Each port of our distillation adapter ends in a cup that receives a funnel, condenser or stopper. Three go on every adapter, which makes 6,000 a year.

Measure upwards from the cup's foot. There it meets a tube 21 mm outside with a 17 mm bore, expanding 3.3 millionths per kelvin. The fitting is a 19/22 cone to ASTM E676, taper 1:10 on the diameter; seated, its 18.8 mm end is at 27 mm and its 16.6 mm end at 5 mm.

A size 19 joint clip has to hold the fitting in. Clip sizes are unpublished, so check with a sample. Users push fittings in with 10 N, at worst 40 N. The joint is greased, must hold full vacuum, and sees solvents, acid and 200 C. Stay within 40 mm across, so that the adapter fits its box.

Heat, solvents and the tube's expansion call for borosilicate 3.3, fused on. I tool it from tube over a mandrel and grind the seat after the last flame, since only a ground face will seal against other makers' cones.

The seat runs from 5 mm up to 26.4 mm. Below it the bore opens from 16.6 to 17 mm, so the wheel runs out freely and liquid finds no ledge. Above it a 0.6 mm lead-in widens the mouth to 20 mm and guides the cone in.

The cup grows to 23.5 mm under a bead 28 mm across and 6 mm high. The clip hooks under that ledge of about 2.3 mm; a sample must confirm the fit. 

The wall behind the seat is about 2.3 mm at its thinnest. With grease at friction 0.4, a 40 N push wedges with 40 / 0.45 = 89 N over 1,190 mm², or 0.07 MPa: under 1 MPa of hoop tension.

The part in FreeCAD (millimetres):

```python
"""Socket. Beaded 19/22 socket, ground inside."""

import math

import FreeCAD as App
import Part
from FreeCAD import Vector

JOINT_D = 18.8
JOINT_L = 22
TAPER = 1 / 10  # on the diameter
JOINT_SMALL_D = JOINT_D - TAPER * JOINT_L
ARM_D, ARM_WALL = 21, 2
ARM_BORE = ARM_D - 2 * ARM_WALL
SOCKET_L = 27
WAIST_D, WAIST_Z, WAIST_R = 20.5, 1, 3
CUP_D = 23.5  # under the bead, where a size 19 joint clip grips
CUP_R = 1.5
BEAD_D, BEAD_H, BEAD_R = 28, 6, 1
BEAD_SLOPE = 0.5  # of both its ledges, to free the roller
RIM_D, RIM_H, RIM_R, RIM_ROOT_R = 26, 1.5, 1, 0.5
LEAD_IN = 0.6
SEAT_TOP = SOCKET_L - LEAD_IN
SEAT_BOTTOM = SOCKET_L - JOINT_L  # the 19/22 seat runs out into the tube's bore
BEAD_TOP = SOCKET_L - RIM_H
BEAD_BOTTOM = BEAD_TOP - BEAD_H
SOCKET_OUTSIDE = [(ARM_D / 2, 0), (WAIST_D / 2, WAIST_Z, WAIST_R), (CUP_D / 2, BEAD_BOTTOM, CUP_R),
                  (BEAD_D / 2, BEAD_BOTTOM + BEAD_SLOPE, BEAD_R), (BEAD_D / 2, BEAD_TOP - BEAD_SLOPE, BEAD_R),
                  (RIM_D / 2, BEAD_TOP, RIM_ROOT_R), (RIM_D / 2, SOCKET_L, RIM_R)]
SOCKET_SEAT = [(JOINT_SMALL_D / 2, SEAT_BOTTOM), ((JOINT_D - TAPER * LEAD_IN) / 2, SEAT_TOP)]
SOCKET_INSIDE = [(ARM_BORE / 2, 0), *SOCKET_SEAT, (JOINT_D / 2 + LEAD_IN, SOCKET_L)]


def half_section(outside, inside):
    """The face between two outlines, upright in the XZ plane, with its corners rounded."""
    corners = outside + inside[::-1]
    points = [Vector(corner[0], 0, corner[1]) for corner in corners]
    edges = []
    start = points[-1]  # a sharp corner
    for i, corner in enumerate(corners):
        point = points[i]
        if len(corner) == 3:
            radius = corner[2]
            back = (points[i - 1] - point).normalize()
            ahead = (points[(i + 1) % len(points)] - point).normalize()
            half_angle = back.getAngle(ahead) / 2
            setback = radius / math.tan(half_angle)
            inward = (back + ahead).normalize()
            arc_start = point + back * setback
            arc_middle = point + inward * (radius / math.sin(half_angle) - radius)
            arc_end = point + ahead * setback
            edges.append(Part.LineSegment(start, arc_start).toShape())
            edges.append(Part.Arc(arc_start, arc_middle, arc_end).toShape())
            start = arc_end
        else:
            edges.append(Part.LineSegment(start, point).toShape())
            start = point
    return Part.Face(Part.Wire(edges))


socket = half_section(SOCKET_OUTSIDE, SOCKET_INSIDE).revolve(Vector(0, 0, 0), Vector(0, 0, 1), 360)

result = socket
Part.show(result)
```
